The encoder at the back of a servo motor needs a lid that also carries its connector. We build 40,000 a year.

Measure from the joint face, rearward; X is sideways, Y points to the connector side. The motor's neck has a 75 mm bore and four M3 threads on a 91 mm circle, the first at -30° from X, with a 0.5 mm flat gasket between. Inside, a 60 mm circuit board reaches 5.2 mm back, and a plug on it, at (-13, 10), reaches 12 mm. Four thin wires loop behind the plug.

The connector has a 22.5 mm square flange with a 0.5 mm flat gasket under it, M2.5 screws 16.8 mm apart and a 12.5 mm barrel; its solder cups hang 9 mm below the flange. It points along Y, centred at X = -17 and 14.1 mm back. The cable's shield needs an M3 earthing point. There is 43 mm of free length behind the joint. The closed lid must meet IP67.

The lid earths the cable's shield and takes the pull of a plugged cable, which speaks for metal. A380 die casting gives the 2.5 mm wall, the flange and the connector's pedestal in one shot, with a slide for the pedestal's way.

A turned lip, 74.9 mm across and 2 mm long, centres the lid in the neck's bore. The 4.6 mm flange has four lugs that follow the screws, so the gasket is pressed close to each of them.

The connector's face lies 41.5 mm from the axis. Under it the round inside is flattened at 32 mm: the M2.5 holes then end with more than 2 mm of metal below them and stay blind. The M3 hole for the shield sits in a boss on the end wall, reached from the open side. At 26.1 mm the lid leaves the wires a turn behind the plug.

The model, in CadQuery:

```python
"""Encoder cover."""

import math
import cadquery as cq

DRAFT, CORE_DRAFT, STOCK = 1.5, 2.5, 0.5
LEAD_IN, ROOT_R, EDGE_R = 0.5, 0.4, 0.8
FLANGE = 130
FRAME_AT = 19
FRAME_L = 62.5
BRACKET_AT = FRAME_AT + FRAME_L
NECK_L = 45
NECK_D = 83
NECK_BORE = 75
LUG_OUT, LUG_SIDE, COVER_PCD, COVER_ANGLE = 43, (-26.5, -12), 91, -30
GASKET_SET = 0.4
COVER_AT = BRACKET_AT + NECK_L + GASKET_SET
BODY_L, COVER_D, COVER_WALL, COVER_FLANGE, COVER_PARTING, COVER_LIP = 153, 75, 2.5, 4.6, 3, 2
COVER_L, LIP_PLAY = BODY_L - COVER_AT, 0.1
SIGNAL_AT, SIGNAL_X, SIGNAL_PAD, SIGNAL_TOP, SIGNAL_BORE, SIGNAL_FLOOR = 141, -17, 22.5, 41.5, 13, 32
SHIELD_R, SHIELD_ANGLE, SHIELD_SEAT, SHIELD_BOSS = 30, 190, 14.5, 9
SIGNAL_HOLES = 16.8
BASE_TAP = (3, 0.5, 7, 8)
SIGNAL_TAP = (2.5, 0.45, 5.5, 6.5)


def polar(radius, angle):
    return radius * math.cos(math.radians(angle)), radius * math.sin(math.radians(angle))


def lean(height, angle):
    return height * math.tan(math.radians(angle))


def profile(points):
    """A sketch through corners (u, v) or (u, v, radius)."""
    corners = [p[:2] for p in points]
    sketch = cq.Sketch().polygon(corners + corners[:1]).reset()
    for u, v, radius in (p for p in points if len(p) == 3):
        sketch = sketch.vertices(cq.selectors.NearestToPointSelector((u, v, 0))).fillet(radius).reset()
    return sketch


def turned(points):
    """A half section (r, z) revolved about the Z axis."""
    return cq.Workplane("XZ").placeSketch(profile(points)).revolve(360, (0, 0, 0), (0, 1, 0))


def tapped_hole(d, pitch, thread, depth):
    """A blind tapped or reamed hole, down from z = 0."""
    core = (d - pitch) / 2
    return turned([(0, 0), (d / 2, 0), (d / 2, -thread), (core, -thread), (core, -depth), (0, -depth - core * 0.6)])


def pin(d, z0, z1, angle=CORE_DRAFT):
    """A drafted boss or core pin, d across at z0 and narrower at z1."""
    return turned([(0, z0), (d / 2, z0), (d / 2 - lean(abs(z1 - z0), angle), z1), (0, z1)])


def around(radius, angles):
    return [polar(radius, a) for a in angles]


def lugged_outline():
    """The joint between the rear bracket's neck and the encoder cover: a circle with four lugs."""
    radius = NECK_D / 2
    lugs = [
        cq.Location((0, 0, 0), (0, 0, 1), a) * cq.Location((LUG_OUT / 2, sum(LUG_SIDE) / 2, 0))
        for a in range(0, 360, 90)
    ]
    return (
        cq.Sketch()
        .circle(radius)
        .push(lugs)
        .rect(LUG_OUT, LUG_SIDE[1] - LUG_SIDE[0])
        .reset()
        .clean()
        .vertices()
        .filter(lambda v: math.hypot(v.X, v.Y) > radius + 6)
        .fillet(2.5)
        .reset()
        .vertices()
        .filter(lambda v: math.hypot(v.X, v.Y) < radius + 4 and min(abs(v.X), abs(v.Y)) > 1)
        .fillet(1.2)
        .reset()
    )


COVER_SCREWS = around(COVER_PCD / 2, range(COVER_ANGLE, COVER_ANGLE + 360, 90))
SHIELD_XY = polar(SHIELD_R, SHIELD_ANGLE)
SIGNAL_FACE = cq.Plane(origin=(SIGNAL_X, SIGNAL_TOP, SIGNAL_AT - COVER_AT), xDir=(1, 0, 0), normal=(0, 1, 0))
FAR = FLANGE


def cover_room():
    """The inside of the encoder cover, flattened under the pedestal for the receptacle's screws."""
    inside, floor, lip = COVER_D / 2 - COVER_WALL, COVER_L - COVER_WALL, -COVER_LIP - STOCK
    room = turned([(0, lip), (inside + 0.2, lip), (inside - 0.8, floor, 1.5), (0, floor)])
    flat = profile([(SIGNAL_FLOOR, 2, EDGE_R), (SIGNAL_FLOOR - 0.8, COVER_L), (COVER_D, COVER_L), (COVER_D, 2)])
    return room.cut(cq.Workplane("YZ").placeSketch(flat).extrude(COVER_D, both=True))


def signal_way():
    """The cored way for the harness, down the encoder pedestal."""
    return cq.Workplane(obj=pin(SIGNAL_BORE + 0.6, STOCK, -18).val().moved(SIGNAL_FACE.location))


def cast_encoder_cover():
    half, rear, foot = SIGNAL_PAD / 2 + 0.2, SIGNAL_AT + SIGNAL_PAD / 2 - COVER_AT, 20
    left, right, slope = SIGNAL_X - half, SIGNAL_X + half, lean(SIGNAL_PAD, 1.2)
    parting = cq.Workplane("XY", origin=(0, 0, COVER_PARTING))
    lower = parting.placeSketch(lugged_outline()).extrude(-COVER_PARTING - STOCK, taper=DRAFT)
    upper = (
        parting.placeSketch(lugged_outline())
        .extrude(COVER_FLANGE - COVER_PARTING, taper=DRAFT)
        .faces(">Z")
        .edges()
        .fillet(0.6)
    )
    body = turned([(0, COVER_PARTING), (COVER_D / 2, COVER_PARTING), (COVER_D / 2 - lean(COVER_L - COVER_PARTING, 2), COVER_L, 1.5), (0, COVER_L)])
    pedestal = (
        cq.Workplane("XZ", origin=(0, foot, 0))
        .placeSketch(profile([(left, COVER_PARTING), (right, COVER_PARTING), (right - slope, rear, 1.2), (left + slope, rear, 1.2)]))
        .extrude(-(SIGNAL_TOP + STOCK - foot))
    )
    # the boss for the shield's lug
    boss = pin(SHIELD_BOSS, COVER_L - COVER_WALL + 0.5, SHIELD_SEAT).translate((*polar(SHIELD_R + 1.2, SHIELD_ANGLE), 0))
    screws = cq.Workplane("XY").pushPoints(COVER_SCREWS).eachpoint(pin(3.8, -STOCK, COVER_FLANGE).val(), True)
    return (
        lower.union(upper)
        .union(body)
        .union(pin(NECK_BORE + 3 * STOCK, -STOCK, -COVER_LIP - STOCK))
        .union(pedestal)
        .cut(cover_room())
        .union(boss)
        .cut(signal_way())
        .cut(screws)
    )


lip = (NECK_BORE - LIP_PLAY) / 2
joint = turned([(0, -FAR), (0, -COVER_LIP), (lip - LEAD_IN, -COVER_LIP), (lip, LEAD_IN - COVER_LIP), (lip, 0, ROOT_R), (FAR, 0), (FAR, -FAR)])
signal_seat = cq.Workplane(SIGNAL_FACE).box(SIGNAL_PAD + 2, SIGNAL_PAD + 2, 2, centered=(True, True, False))
signal_taps = (
    cq.Workplane(SIGNAL_FACE)
    .rarray(SIGNAL_HOLES, SIGNAL_HOLES, 2, 2)
    .eachpoint(tapped_hole(*SIGNAL_TAP).val(), True)
)
shield_tap = tapped_hole(*BASE_TAP).rotate((0, 0, 0), (1, 0, 0), 180).translate((*SHIELD_XY, SHIELD_SEAT))

result = cast_encoder_cover().cut(joint).cut(signal_seat).cut(signal_taps).cut(shield_tap)
```
